- Set of contact pins for one four-port connector on a tracker's circuit board. Servos and light sensors plug onto it.
- Layout: three pins a port (ground, 5 V, signal), four ports side by side, all on a 2.54 mm grid.
- Board: 1.6 mm thick with 1.0 mm round holes. It stands 5 mm above a plastic base.
- A plastic bar, 2.5 mm high, lies on the board and grips the pins.
- Plugs: three ways, resting on the bar. Their spring contacts take 0.64 mm square pins, begin 1 mm inside the plug and end 6.5 mm inside.
- Current: 0.8 A a pin when a servo stalls.
- Plugged and unplugged by pupils.
- 6,000 sets a year.

The plug fixes the section: 0.64 mm square. Its diagonal is 0.91 mm, so it passes the 1.0 mm holes with a little room for solder.

Length is what remains to be settled, and it comes to 11.5 mm:

- 6 mm above the bar. The pin runs through 5 mm of the spring contact and stops 0.5 mm short of its end, so the plug seats on the bar and not on the pin tips.
- 2.5 mm through the bar.
- 3 mm below it. That passes the board and leaves 1.4 mm for the solder joint, still 3.6 mm clear of the base.

Twelve such pins stand in three columns and four rows. They are tinned brass, cut from drawn square wire: brass conducts well and tin takes solder. This is a stock header pattern rated at 3 A, so it is bought complete with its bar.

The part in CadQuery (millimetres):

```python
"""Port pins."""

import cadquery as cq

GRID = 2.54
PIN = 0.64
BAR_H = 2.5
PIN_UP = 6
PIN_TAIL = 3

across = 3
along = 4

pins = (
    cq.Workplane("XY")
    .workplane(offset=-PIN_TAIL)
    .rarray(GRID, GRID, across, along)
    .rect(PIN, PIN)
    .extrude(PIN_TAIL + BAR_H + PIN_UP)
)

result = pins
```
